Design the guard that keeps hands off the four propellers of a small camera drone, from the side. It may show in the corners of the pilot's picture, so it should hide as little as possible.

Datum: the craft's centre, at the height of the guard's top; x runs aft. The propellers are 89 mm across, at (±53.7, ±53.7), with blades from 0.3 to 6.7 mm below datum. Air enters from above. Four aluminium standoffs, 5.6 mm across at the face and threaded M3, end on the datum plane at (-92.2, ±15.2) and (0, ±45). A fifth, at (83, 0), stands on a 1.2 mm plastic floor that rests on the guard. A belly plate lies 9 mm below datum at the two side points; its edge runs 49 mm from each rotor axis.

The whole must stay within 250 mm square. Bumps reach 32 N on any rim, in air up to 40 °C. 1,500 a year.

Clear and tough points to polycarbonate, and the yearly number supports a mould for a single piece 213 mm across.

Each ring is 10 mm deep, so it overlaps the blades at top and bottom. The throat has a radius of 45.8 mm and flares over the upper 7 mm to guide the air in; the tips clear it by about 1.4 mm. The ring's wall is 1.6 mm, which puts the foot at 47.4 mm, 1.6 mm from the belly plate.

Curved webs join the rings at the sides and tail, a straight wall at the nose, and short ribs where neighbouring rings nearly meet. A second wall at the nose ties its two bosses together. Webs and bosses are 9 mm deep, so the side bosses land on the belly plate. Walls and bosses have 1 degree of draft.

The bosses are 6.6 mm across. About 15 mm² bears under each front and side standoff, so the M3 screws need a low torque: 200 N gives 13 MPa. The 32 N bump is to be tested, above all at the sharp inside corners.

The part in build123d (millimetres):

```python
"""Guard."""

import math
from functools import cache
from build123d import *

WHEELBASE = 152
ARM = WHEELBASE / 2 / math.sqrt(2)
FOAM_T = 5
BOTTOM_T = 2
BAY_H = 23
BAY_Z = FOAM_T + BOTTOM_T
PLATE_Z = BAY_Z + BAY_H
STANDOFF_L = 14
GUARD_Z = PLATE_Z - STANDOFF_L
NOSE_X, NOSE_Y = -92.2, 15.2
SIDE_Y = 45
TAIL_X = 83
NOSE_STANDOFFS = [(NOSE_X, s * NOSE_Y) for s in (-1, 1)]
SIDE_STANDOFFS = [(0, s * SIDE_Y) for s in (-1, 1)]
STANDOFFS = [*NOSE_STANDOFFS, *SIDE_STANDOFFS, (TAIL_X, 0)]
ROTORS = [("front left", (-ARM, -ARM), 1, 112), ("front right", (-ARM, ARM), -1, 121),
          ("rear right", (ARM, ARM), 1, 78), ("rear left", (ARM, -ARM), -1, 69)]
MOTORS = [r[1] for r in ROTORS]
RING_H, LIP_R, LIP_T, THROAT_R, RING_WALL = 10, 52.75, 1.3, 45.8, 1.6
FLARE_H = 7
WEB_H, WEB_T, DRAFT = GUARD_Z - BAY_Z, 2.2, 1
WEB_Y, WEB_R, WEB_SWEEP = 83.5, 44, 57
BRIDGE_X, BRIDGE_L = -95.8, 70
RIB_Y, RIB_T = 59, 1.8
BOSS_D, BOSS_HOLE = 6.6, 3.3
DOWN = (Align.CENTER, Align.CENTER, Align.MAX)


def rounded(corners):
    """A face from corners (x, y, radius)."""
    path = []
    for k, (x, y, r) in enumerate(corners):
        here = Vector(x, y)
        if not r:
            path.append([here])
            continue
        back, on = ((Vector(*corners[i % len(corners)][:2]) - here).normalized() for i in (k - 1, k + 1))
        half = math.radians(back.get_angle(on)) / 2
        path.append([here + back * (r / math.tan(half)), here + (back + on).normalized() * (r / math.sin(half) - r), here + on * (r / math.tan(half))])
    edges = []
    for this, following in zip(path, path[1:] + path[:1]):
        edges += [Edge.make_three_point_arc(*this)] if len(this) == 3 else []
        edges.append(Edge.make_line(this[-1], following[0]))
    face = Face(Wire(edges))
    return face if face.normal_at().Z > 0 else -face


def ring_throat(beyond=0):
    """Half section of the air's way through a guard ring, from the lip down."""
    lean = math.tan(math.radians(DRAFT))
    waist = (THROAT_R + (RING_H - FLARE_H) * lean, -FLARE_H)
    with BuildSketch(Plane.XZ) as throat:
        with BuildLine():
            Polyline((LIP_R - 1.5, 0), (LIP_R - 1.5, 1), (0, 1), (0, -RING_H - beyond), (THROAT_R - beyond * lean, -RING_H - beyond), waist)
            TangentArc(waist, (LIP_R - 1.5, 0), tangent=(lean, 1))
        make_face()
    return throat.sketch


def tapered_wall(thickness):
    """Section of a guard web: thickest at the top, with draft on both sides."""
    foot = thickness / 2 - WEB_H * math.tan(math.radians(DRAFT))
    return rounded([(-thickness / 2, 0, 0), (-foot, -WEB_H, 0), (foot, -WEB_H, 0), (thickness / 2, 0, 0)])


@cache
def guard_blank():
    """The guard before its rings and bosses are opened."""
    lean = math.tan(math.radians(DRAFT))
    foot, waist = (THROAT_R + RING_WALL, -RING_H), (THROAT_R + RING_WALL + (RING_H - FLARE_H) * lean, -FLARE_H)
    with BuildPart() as ring:
        with BuildSketch(Plane.XZ):
            with BuildLine():
                Polyline((LIP_R - LIP_T * lean, -LIP_T), (LIP_R, 0), (0, 0), (0, -RING_H), foot, waist)
                TangentArc(waist, (LIP_R - LIP_T * lean, -LIP_T), tangent=(lean, 1))
            make_face()
        revolve(axis=Axis.Z)
    with BuildPart() as web:
        revolve(Rot(0, 0, -90 - WEB_SWEEP / 2) * Pos(WEB_R, 0) * (Plane.XZ * tapered_wall(WEB_T)), Axis.Z, WEB_SWEEP)
    with BuildPart() as guard:
        for x, y in MOTORS:
            add(Pos(x, y) * Rot(0, 0, math.degrees(math.atan2(y, x))) * ring.part)
        for side in (0, -90, 180):
            add(Rot(0, 0, side) * Pos(0, WEB_Y + WEB_R) * web.part)
        extrude(Pos(BRIDGE_X, 0) * (Plane.XZ * tapered_wall(RING_WALL)), BRIDGE_L / 2, both=True)  # the nose has two walls, the inner one between the bosses
        extrude(Pos(NOSE_X, 0) * (Plane.XZ * tapered_wall(RIB_T)), NOSE_Y, both=True)
        for x, y in NOSE_STANDOFFS:
            extrude(Pos(x, y) * (Plane.YZ * tapered_wall(BOSS_D - 1)), x - BRIDGE_X, dir=(-1, 0, 0))
        for side in (0, 90, 180, 270):
            extrude(Rot(0, 0, side) * Pos(0, RIB_Y) * (Plane.YZ * tapered_wall(RIB_T)), 8, both=True)
        for x, y in SIDE_STANDOFFS:
            extrude(Pos(x, y) * (Plane.YZ * tapered_wall(WEB_T)), 8.5, both=True)
        with Locations(*STANDOFFS):
            Cone(BOSS_D / 2 - WEB_H * lean, BOSS_D / 2, WEB_H, align=DOWN)
    return guard.part


@cache
def guard_openings(beyond=0):
    """The four throats and the five screw holes."""
    throat = Solid.revolve(ring_throat(beyond).face(), 360, Axis.Z)
    pin = Solid.make_cone(BOSS_HOLE / 2, BOSS_HOLE / 2 + 0.1, WEB_H + 1 + beyond, Plane.XY.offset(-WEB_H - beyond))
    return [Pos(x, y) * Rot(0, 0, math.degrees(math.atan2(y, x))) * throat for x, y in MOTORS] + [Pos(x, y) * pin for x, y in STANDOFFS]


@cache
def make_guard():
    with BuildPart() as guard:
        add(guard_blank())
        add(guard_openings(), mode=Mode.SUBTRACT)
    return guard.part


result = make_guard()
```
